- Carries the safety warning on the inside of a narrow cable door, where whoever opens the door sees it.
- Datum: the door's free edge, and the cabinet's base for heights.
- Surface: painted steel, flat from 4.5 mm inside the free edge.
- A hinge leaf, 2 mm thick, is welded to the same surface. It begins 65.3 mm from the free edge and stands at heights 1,366 to 1,392 mm.
- Other labels end at height 1,301 mm below and begin at 1,544 mm above.
- The label's middle is to be 37 mm from the free edge, at height 1,363 mm, beside that hinge.
- It must lie flat and stay in place when cables or sleeves brush past.
- Indoor, up to 40 °C around the cabinet.
- One a door, 2,000 a year.

Beside the hinge the door offers 65.3 - 4.5 = 60.8 mm of flat width. The label is 52 mm wide, which leaves 6.5 mm to the bend at the free edge and 2.3 mm to the hinge leaf. It can then be stuck on by hand without riding up on either, and a raised edge is where peeling would start.

Height is less tight: 75 mm, within the 243 mm between the neighbouring labels, gives the text the room that the width denies it.

The film is 0.2 mm self-adhesive polyester. It needs no holes in the door and doesn't tear as paper would when cables rub on it. The corners have a 2 mm radius, because a sharp corner is the first to lift.

A steel-rule die cuts the outline in one stroke. For 2,000 plain rectangles a year that tool is cheap enough.

CAD program (build123d, mm):

```python
"""Warning label. The origin is the middle of its glued face; y points up the door, z away from it."""

from build123d import *

LABEL_T, LABEL_R = 0.2, 2
LABELS = {"instruction": (76, 117, 450, 1603), "warning": (52, 75, 444, 1363), "rating": (76, 26, 450, 1288)}  # width, height, and the middle's x from the left side of the cabinet section (the door's free edge is at 407) and z from its base


def at_z(z):
    """Sketch plane (x, y) that extrudes upward."""
    return Plane.XY.offset(z)


def rectangles(plane, size, places=((0, 0),), r=0):
    with BuildSketch(plane) as sketch:
        with Locations(*places):
            RectangleRounded(*size, r) if r else Rectangle(*size)
    return sketch.sketch


kind = "warning"

with BuildPart() as film:
    extrude(rectangles(at_z(0), LABELS[kind][:2], r=LABEL_R), amount=LABEL_T)

result = film.part
```
